Two aluminium cheeks, 10 mm thick, hang from a robot's arm and carry a tool pivot between them. This part ties them together at the front. From the pivot's axis, the cheeks' inner faces are 40 mm to each side, and their front edges are 25 mm ahead. Each cheek has 5.5 mm holes 19 mm ahead of the axis, at 85 and 215 mm above it. The arm's tube ends 235 mm up. Up to 45 mm ahead of the axis, the swinging tool head rises to 50 mm above it, and an air cylinder's fittings come up to the axis from behind. In an emergency stop, 15 kg at the pivot slows at 32 m/s², which pushes sideways with 480 N. 120 a year.

Untied, each cheek is a thin leaf fixed at the arm. With 240 N at the end of about 245 mm, and 50 × 10 mm of section, it would bend some 4 mm. A plate between the cheeks makes them act as one frame and leaves only 62 mm free below it, where the same sum gives under 0.1 mm.

The plate is 80 mm wide to fill the gap, and 171 mm high. It runs from 62 mm above the pivot, clear of the swinging head, to 2 mm below the arm's tube. It is 12 mm thick, so that M5 threads fit into its edges with 3.5 mm of metal on each side.

Two threads in each edge, 12 mm deep, meet the cheeks' holes. 6061 keeps the weight at the arm's end low. The block is milled, its edges are drilled in a jig, and it is powder-coated.

The model, in build123d:

```python
"""Wrist front. The pivot's axis runs along x at y = -385, z = 200; ahead is -y, and up is +z."""

from build123d import *

PITCH = {3: 0.5, 4: 0.7, 5: 0.8, 6: 1, 8: 1.25, 10: 1.5, 12: 1.75, 24: 1.5, 25: 1.5}


def grid(first, second):
    return [(a, b) for a in first for b in second]


def about(middle, half):
    return middle - half, middle + half


FINAL_HALF = 40
PIVOT = (-385, 200)
CHEEK_NOSE = 25
WRIST_FRONT_Y, WRIST_FRONT_Z = (PIVOT[0] - CHEEK_NOSE, -398), (262, 433)
WRIST_FRONT_SCREWS = grid([sum(WRIST_FRONT_Y) / 2], (285, 415))
AXIS = {"X": Vector(1, 0, 0), "Y": Vector(0, 1, 0), "Z": Vector(0, 0, 1)}
CUT = Mode.SUBTRACT
BELOW = (Align.CENTER, Align.CENTER, Align.MAX)


def way(name):
    return AXIS[name[1]] * (1 if name[0] == "+" else -1)


def point(axis, level, a, b):
    return {"X": (level, a, b), "Y": (a, level, b), "Z": (a, b, level)}[axis]


def on(side, level, points, seat=Pos()):
    """Places on a face that looks toward side ("+Z", "-X", ...); the points give its other two coordinates."""
    x_dir = AXIS["Y" if side[1] == "X" else "X"]
    return [seat * Plane(point(side[1], level, *p), x_dir, way(side)).location for p in points]


def block(x, y, z, mode=Mode.ADD):
    with Locations((min(x), min(y), min(z))):
        Box(abs(x[1] - x[0]), abs(y[1] - y[0]), abs(z[1] - z[0]), align=Align.MIN, mode=mode)


def drill(places, d, deep):
    with Locations(*places):
        Cylinder(d / 2, deep, align=BELOW, mode=CUT)


def tap(places, m, deep):
    """A blind thread, with its core hole three pitches deeper."""
    drill(places, m, deep)
    drill(places, round(m - PITCH[m] + 0.04, 1), deep + 3 * PITCH[m])


with BuildPart() as plate:
    block(about(0, FINAL_HALF), WRIST_FRONT_Y, WRIST_FRONT_Z)
    tap(on("+X", FINAL_HALF, WRIST_FRONT_SCREWS) + on("-X", -FINAL_HALF, WRIST_FRONT_SCREWS), 5, 12)

result = plate.part
```
